Between reel and feed head, the welding wire of a tractor arches through two guides. Each guide is a plastic bush in a holder, and this part is the holder. The bush is 15.9 mm across, with a 24 mm flange at one end and a retaining ring at the other, and the two enclose a length of 14.2 mm. It wears and is changed on the spot.

An M8 threaded rod with a lock nut carries the holder from the side. The rod points at the bush's centre and ends 8.5 mm from it. The stiff wire pushes sideways with a few tens of newtons. It is live, and only the bush may touch it. With two on each tractor, 600 are needed a year.

A plain ring does the job. It is turned from 6061-T6 bar, light enough to sit at the end of a thin rod, and strong enough for a push of some tens of newtons.

The bore is 16 mm, so the 15.9 mm bush slips in by hand. The ring is 14 mm wide, and flange and retaining ring hold the bush from both sides. A chamfer at the bore helps the new bush in.

The outside diameter is 34 mm. This leaves a wall of 9 mm, enough for an M8 thread of more than one diameter, and a rim that covers the bush's 24 mm flange. The thread goes right through into the bore, which is simple to drill and tap in a jig. The rod stops 0.5 mm short of the bore, so it does not press on the bush, and the lock nut fixes the angle at which the eye faces the wire.

The model, in CadQuery:

```python
"""Guide eye."""

import cadquery as cq

LEAD_IN = 0.5
EYE_D = 34

eye = (
    cq.Workplane("XY")
    .circle(EYE_D / 2)
    .extrude(7, both=True)
    .edges("%CIRCLE")
    .chamfer(1)
    .faces(">Z")
    .workplane()
    .hole(16)
    .faces("<Z")
    .edges(cq.selectors.RadiusNthSelector(0))
    .chamfer(LEAD_IN)
)
eye = eye.cut(cq.Workplane("YZ", origin=(EYE_D / 2, 0, 0)).circle(8 / 2).extrude(-12))

result = eye
```
